Low down under a 6.6 m router bed, a member runs from the left leg to the right leg and keeps them at their distance. It also carries the vacuum pipe. Measure x from the bed's centre and z from the floor.

- Mild-steel leg plates face each other at x = ±1350.
- Lengthwise tubes, 80 x 80, meet it from both sides at x = 0, with their axis at z = 142.
- A 50 mm PVC pipe crosses on top at x = -505, with its underside at z = 182. Its saddle clip takes two M5 screws, 76 mm apart along x.
- Load: 1,000 N downward at the middle, from the table's centre posts or a fitter's foot.
- The finished frame is stress-relieved hot, then painted.

We need 120 a year.

A 2,700 mm gap, a mid-span load and joints from four directions suit a closed square tube: it is flat on every side and takes a weld anywhere. I choose 80 x 80 x 5 in S235, sawn square to 2,700 mm. It matches the lengthwise tubes, so they meet it flush at top and bottom, and its top comes to the pipe's level at 182.

With 1,000 N at the middle and the ends taken as hinged, the moment is 675 N·m. The section modulus is about 33,000 mm³, which gives 20 MPa.

The pipe clip's two M5 threads are tapped straight into the 5 mm top wall at x = -543 and -467. That is about six turns, enough for a clip that only holds a pipe down. They are drilled after welding.

Both ends are closed by the leg plates. A 7 mm hole in the underside lets hot air out during welding and stress relief, and dust cannot settle into it.

CAD program (CadQuery, mm):

```python
"""Cross tie. x runs from the bed's centre; z runs from the tube's axis, which lies 142 above the floor."""

import cadquery as cq

VENT_D = 7
TIE_TUBE = (80, 80, 5)
LEG_IN = 1350
PIPE_X = -505
CLIP_HOLES = 76


def box_tube(section, length):
    w, h, wall = section
    bore = (
        cq.Workplane("XY")
        .box(length, w - 2 * wall, h - 2 * wall)
        .edges("|X")
        .fillet(wall)
    )
    return cq.Workplane("XY").box(length, w, h).edges("|X").fillet(2 * wall).cut(bore)


w, h, wall = TIE_TUBE

result = (
    box_tube(TIE_TUBE, 2 * LEG_IN)
    # weld vent
    .copyWorkplane(cq.Workplane("XY", origin=(0, 0, -h / 2)))
    .circle(VENT_D / 2)
    .cutBlind(wall)
    .copyWorkplane(cq.Workplane("XY", origin=(PIPE_X, 0, h / 2)))
    .pushPoints([(CLIP_HOLES / 2, 0), (-CLIP_HOLES / 2, 0)])
    .circle(5 / 2)
    .cutBlind(-wall)
)
```
